This is the chassis of a hot-swap tray: it holds a 2.5-inch drive, earths it, and slides in guides that take a 16.8 mm high body between walls 74 mm apart, 200,000 a year. From the centre line (right positive), the front face and the underside, the drive is 69.6 to 70.1 wide with M3 side holes 15 and 91.6 back and 4.65 up, and rests at 1.65 on 0.1 film; two 0.75 fibres cross the front wall at about −30.4 and −28.7, 1.6 up, and run under the left film at −26.25 and −24.55 to a clip with a 6.1 x 1.0 slot, centred at −31 and 1.6 up, 106 to 112.6 back, and in the slot's floor an upward barb, 2.0 wide, that catches 108.35 back; a plastic front has 2 mm pegs 13.6 up and 2.2 mm screws 8.4 up, at −26 and 31, with 0.25 mm scatter in pitch. Between front and chassis lies a foil shield with two earthing fingers a side, up to 3 wide, 5.0 and 11.8 up; their tips dip into the chassis's front corners, to about 6 back. A 0.2 x 4.2 leaf spring, 5 up, passes through each side 58 to 60.6 back and needs an opening from 26 to 49.8 and fixing outside at 63 and 71.4, while 0.5 l/s of air enters through front holes of 6 mm at most.

The drive leaves 1.95 mm per side, and it must be earthed, so I use one piece of 0.8 mm DC01, stamped in a progressive die and zinc plated. The rails are 70.6 mm apart inside, and dimples 0.25 high bring the clamping faces to 70.1, the widest drive.

Ledges turn in below. Their beads rise 0.75 mm, so sheet, bead and film add up to 1.65. On the left, two beads leave a channel for both fibres. The ledge ends and the bends under the dimples are relieved.

The cross wall has 29 hexagons of 4.5 mm, 5.0 across their rounded corners. The right peg and screw holes are round and locate the front; the left ones are slots, 0.6 longer, for the scatter.

Half-sheared pegs, staked over, hold the leaf springs without rivets. The rails' rear ends turn in 22° as a lead-in, and a raised tongue takes the clip.

The part in CadQuery (millimetres):

```python
"""Frame."""

from math import cos, radians, sin, tan
import cadquery as cq

HEIGHT = 16.8  # a drive 15 high lies within rails and bezel
MID = HEIGHT / 2
FILM, FIBRE = 0.1, 0.75
SHEET, SHEET_R = 0.8, 0.4
DRIVE_W = 70.1  # the widest drive
DRIVE_HOLE = 3.2  # M3 tray screws with wafer heads, 4.5 x 0.5, sit in dimples, lower than the staked pegs; not countersunk
DIMPLE, DIMPLE_H = DRIVE_HOLE + 2 * SHEET, 0.25  # the drive is clamped on them, clear of the leaf springs' roots inside the rails
RAIL_IN = DRIVE_W / 2 + DIMPLE_H
RAIL_OUT = RAIL_IN + SHEET
LEDGE_Y0, LEDGE_Y1 = 3, 103.9
NOTCH_W, NOTCH_Z = 1, 1.4  # bend relief at the ledges' front ends
LEDGE_X = {-1: 19.5, 1: 22.7}  # inner edges, left and right
CONNECTOR_Y, CONNECTOR_X = 92, 28  # the right ledge narrows beside the drive's connector
BEADS_X = {-1: [(21, 23.2), (27.6, 31)], 1: [(24.2, 32.2)]}  # beads carry films and drive; the left pair flank the light pipes
BEAD_Y0, BEAD_Y1, BEAD_H, BEAD_R = 14, {-1: 102, 1: 90}, FIBRE, 1
TIP_Y, TIP_LENGTH, TIP_ANGLE = 106.8, 4.5, 22  # the rails' ends turn in, as a lead-in
TIP_Z0 = {-1: 3.8, 1: 2.2}
TIP_CHAMFER, KEY_NOTCH = 1.5, (2.2, 6.8, 11.8)  # depth, from z, to z
DRIVE_HOLES_Y = (15, 15 + 76.6)
FILM_Z = SHEET + BEAD_H
DRIVE_HOLE_Z = FILM_Z + FILM + 3  # the drive lies on the films
UPPER_HOLE, UPPER_HOLE_Z, UPPER_HOLE_SHIFT = 2.8, 13.7, 1
RELIEF_LENGTH, RELIEF_X, RELIEF_Z = 6, 33.7, 1.2  # slots through the ledges' bends, under the dimples
CORNER_WINDOW_X, CORNER_WINDOW_Y, CORNER_WINDOW_H = 33.5, 6.8, 3.6
TONGUE_X0, TONGUE_X1, TONGUE_END = -33.9, -28.1, 112.6  # carries the retainer
TONGUE_Y, TONGUE_RISE, TONGUE_ANGLE = 104.6, 1.2, 35
TONGUE_X = (TONGUE_X0 + TONGUE_X1) / 2
BARB_HOLE_W, BARB_HOLE_Y0, BARB_HOLE_Y1 = 2.6, 107.4, 108.45
VENT, VENT_R, VENT_PITCH, VENTS_X = 4.5, 0.7, 5.3, 2.4
VENT_ROWS = [[(VENTS_X + VENT_PITCH * (i - (count - 1) / 2), MID + row * VENT_PITCH * sin(radians(60))) for i in range(count)] for row, count in ((-1, 10), (0, 9), (1, 10))]
SCREWS_X = (-26, 31)
SCREW_HOLE = 2.4
LOCATOR_HOLE = 2.1
LOCATOR_Z = 13.6
PITCH_PLAY = 0.6  # the right holes set the bezel; the left ones are slots, longer by this, for its shrinkage and growth
PIPE_NOTCH_X, PIPE_NOTCH_Z = (-32.6, -27.8), (1, 2.8)
LEAF = 0.2
LEAF_Z = 5
LEAF_WINDOW_H, LEAF_WINDOW_Y, LEAF_SLOT_Y = 4.8, (26, 49.8), (58, 60.6)
LEAF_PEGS_Y = (63, 71.4)
PEG = 1.5
PEG_HEAD = 2.1
PEG_HEAD_H = 0.1
PEG_PIT = 0.4
STRAP_HOLE, STRAP_HOLE_Y, STRAP_PITCH = 0.9, 51.7, 2.2
STRAP_HOLES = [(STRAP_HOLE_Y + STRAP_PITCH * i, LEAF_Z + s * (LEAF_WINDOW_H - STRAP_HOLE) / 2) for i in range(3) for s in (-1, 1)]
SIDE_FINGER_PITCH = 6.8
SIDE_FINGERS_Z = (MID - SIDE_FINGER_PITCH / 2, MID + SIDE_FINGER_PITCH / 2)


def span(x0, x1, y0, y1, z0, z1):
    """A box by its sides."""
    return cq.Workplane(origin=(x0, y0, z0)).box(x1 - x0, y1 - y0, z1 - z0, centered=False)


def strip(path, thickness):
    """The section of a bent strip, from its middle line."""
    points = [cq.Vector(p[0], p[1]) for p in path]
    normals = [cq.Vector(a.y - b.y, b.x - a.x).normalized() for a, b in zip(points, points[1:])]
    offsets = [(a + b) * (thickness / 2 / (1 + a.dot(b))) for a, b in zip(normals[:1] + normals, normals + normals[-1:])]
    left = [p + o for p, o in zip(points, offsets)]
    right = [p - o for p, o in zip(points, offsets)]
    section = cq.Sketch().polygon([(v.x, v.y) for v in left + right[::-1] + left[:1]])
    for i in range(1, len(path) - 1):
        radius = path[i][2]
        inner, outer = (left[i], right[i]) if normals[i - 1].cross(normals[i]).z > 0 else (right[i], left[i])
        for corner, r in ((inner, radius), (outer, radius + thickness)):
            section = section.reset().vertices(cq.selectors.NearestToPointSelector(corner.toTuple())).fillet(r)
    return section.reset()


def rail_path():
    """Middle line of the right half of the frame, seen from above."""
    x = RAIL_IN + SHEET / 2
    return [(0, SHEET / 2), (x, SHEET / 2, SHEET_R), (x, TIP_Y, SHEET_R), (x - TIP_LENGTH * sin(radians(TIP_ANGLE)), TIP_Y + TIP_LENGTH * cos(radians(TIP_ANGLE)))]


def ledge_path(side):
    """Middle line of a ledge and its bend, which runs a little way up into the rail."""
    x = RAIL_IN + SHEET / 2
    return [(x, 2 * (SHEET + SHEET_R)), (x, SHEET / 2, SHEET_R), (LEDGE_X[side], SHEET / 2)]


def tongue_path():
    z = SHEET / 2
    return [(LEDGE_Y1, z), (TONGUE_Y, z, SHEET_R), (TONGUE_Y + TONGUE_RISE / tan(radians(TONGUE_ANGLE)), z + TONGUE_RISE, SHEET_R), (TONGUE_END, z + TONGUE_RISE)]


def wall_openings(notch_z):
    """Vents, holes for screws and pegs, and the light pipes' notch, through the cross wall."""
    upright = cq.Plane(origin=(0, 0, 0), xDir=(0, 0, 1), normal=(0, 1, 0))  # the vents stand on their corners
    openings = (
        cq.Workplane(upright)
        .pushPoints([(z, x) for x, z in sum(VENT_ROWS, [])])
        .polygon(6, VENT / cos(radians(30)))
        .extrude(SHEET)
        .edges("|Y")
        .fillet(VENT_R)
    )
    for z, hole in ((MID, SCREW_HOLE), (LOCATOR_Z, LOCATOR_HOLE)):
        openings = openings.union(cq.Workplane("XZ").center(SCREWS_X[0], z).slot2D(PITCH_PLAY + hole, hole).extrude(-SHEET))
        openings = openings.union(cq.Workplane("XZ").center(SCREWS_X[1], z).circle(hole / 2).extrude(-SHEET))
    return openings.union(span(*PIPE_NOTCH_X, 0, SHEET, notch_z, PIPE_NOTCH_Z[1]))


def half_frame(side, staked):
    """Half the cross wall with one rail and its ledge; side is -1 for the left."""
    bend_top = SHEET + SHEET_R
    tip = cq.Plane(
        origin=(*rail_path()[-1], 0),
        xDir=(-sin(radians(TIP_ANGLE)), cos(radians(TIP_ANGLE)), 0),
        normal=(cos(radians(TIP_ANGLE)), sin(radians(TIP_ANGLE)), 0),
    )
    drive_holes = [(y, DRIVE_HOLE_Z) for y in DRIVE_HOLES_Y]
    half = cq.Workplane().placeSketch(strip(rail_path(), SHEET)).extrude(HEIGHT)

    # reliefs at both ends of the ledge, and the corner windows
    half = half.cut(span(CORNER_WINDOW_X, RAIL_OUT, LEDGE_Y0 - NOTCH_W, LEDGE_Y0, 0, NOTCH_Z))
    half = half.cut(span(CORNER_WINDOW_X, RAIL_OUT, LEDGE_Y0, LEDGE_Y1, 0, bend_top))
    half = half.cut(span(CORNER_WINDOW_X, RAIL_OUT, LEDGE_Y1, TONGUE_END, 0, TIP_Z0[side]))
    for z in SIDE_FINGERS_Z:
        half = half.cut(span(CORNER_WINDOW_X, RAIL_OUT, 0, CORNER_WINDOW_Y, z - CORNER_WINDOW_H / 2, z + CORNER_WINDOW_H / 2))

    half = half.union(
        cq.Workplane("XZ", origin=(0, LEDGE_Y0, 0)).placeSketch(strip(ledge_path(side), SHEET)).extrude(LEDGE_Y0 - LEDGE_Y1)
    )

    # embossed beads and dimples
    cone = cq.Solid.makeCone(DIMPLE / 2, DIMPLE / 2 + DIMPLE_H, DIMPLE_H)
    for level in (SHEET, 0):
        embossed = [
            cq.Workplane("YZ", origin=(RAIL_OUT - level - DIMPLE_H, 0, 0))
            .pushPoints(drive_holes)
            .eachpoint(lambda loc: cone.moved(loc), True)
        ]
        for x0, x1 in BEADS_X[side]:
            outline = (
                cq.Sketch()
                .rect(x1 - x0 + 2 * BEAD_H, BEAD_Y1[side] - BEAD_Y0 + 2 * BEAD_H)
                .vertices()
                .fillet(BEAD_R + BEAD_H)
                .reset()
            )
            embossed.append(
                cq.Workplane(origin=((x0 + x1) / 2, (BEAD_Y0 + BEAD_Y1[side]) / 2, level))
                .placeSketch(outline)
                .extrude(BEAD_H, taper=45)
            )
        for shape in embossed:
            half = half.union(shape) if level else half.cut(shape)

    for y in DRIVE_HOLES_Y:
        half = half.cut(span(RELIEF_X, RAIL_OUT, y - RELIEF_LENGTH / 2, y + RELIEF_LENGTH / 2, 0, RELIEF_Z))
    if side > 0:
        half = half.cut(span(0, CONNECTOR_X, CONNECTOR_Y, LEDGE_Y1, 0, RELIEF_Z))

    half = half.cut(
        cq.Workplane(tip).pushPoints([(0, HEIGHT), (0, TIP_Z0[side])]).polygon(4, 2 * TIP_CHAMFER).extrude(SHEET, both=True)
    )
    if side > 0:
        depth, z0, z1 = KEY_NOTCH
        half = half.cut(cq.Workplane(tip).polyline([(0, z0), (0, z1), (-depth, z0)]).close().extrude(SHEET, both=True))

    for y0, y1 in (LEAF_WINDOW_Y, LEAF_SLOT_Y):
        half = half.cut(
            cq.Workplane("YZ", origin=(RAIL_OUT, 0, 0))
            .center((y0 + y1) / 2, LEAF_Z)
            .rect(y1 - y0, LEAF_WINDOW_H)
            .extrude(-SHEET - DIMPLE_H)
            .edges("|X")
            .fillet(SHEET_R)
        )
    upper_holes = [(y + UPPER_HOLE_SHIFT, UPPER_HOLE_Z) for y in DRIVE_HOLES_Y]
    for places, hole in ((STRAP_HOLES, STRAP_HOLE), (upper_holes, UPPER_HOLE), (drive_holes, DRIVE_HOLE)):
        half = half.cut(
            cq.Workplane("YZ", origin=(RAIL_OUT, 0, 0)).pushPoints(places).circle(hole / 2).extrude(-SHEET - DIMPLE_H)
        )

    # half-sheared pegs
    pegs = [(y, LEAF_Z) for y in LEAF_PEGS_Y]
    half = half.union(
        cq.Workplane("YZ", origin=(RAIL_OUT, 0, 0)).pushPoints(pegs).circle(PEG / 2).extrude(LEAF if staked else PEG_PIT)
    )
    if staked:
        half = half.union(
            cq.Workplane("YZ", origin=(RAIL_OUT + LEAF, 0, 0)).pushPoints(pegs).circle(PEG_HEAD / 2).extrude(PEG_HEAD_H)
        )
    half = half.cut(cq.Workplane("YZ", origin=(RAIL_IN, 0, 0)).pushPoints(pegs).circle(PEG / 2).extrude(PEG_PIT))
    return half if side > 0 else half.mirror("YZ")


staked = True

frame = half_frame(-1, staked).union(half_frame(1, staked))
frame = frame.cut(wall_openings(0))
frame = frame.union(
    cq.Workplane("YZ", origin=(TONGUE_X0, 0, 0)).placeSketch(strip(tongue_path(), SHEET)).extrude(TONGUE_X1 - TONGUE_X0)
)
frame = frame.cut(
    span(TONGUE_X - BARB_HOLE_W / 2, TONGUE_X + BARB_HOLE_W / 2, BARB_HOLE_Y0, BARB_HOLE_Y1, 0, TONGUE_RISE + SHEET)
)

result = frame
```
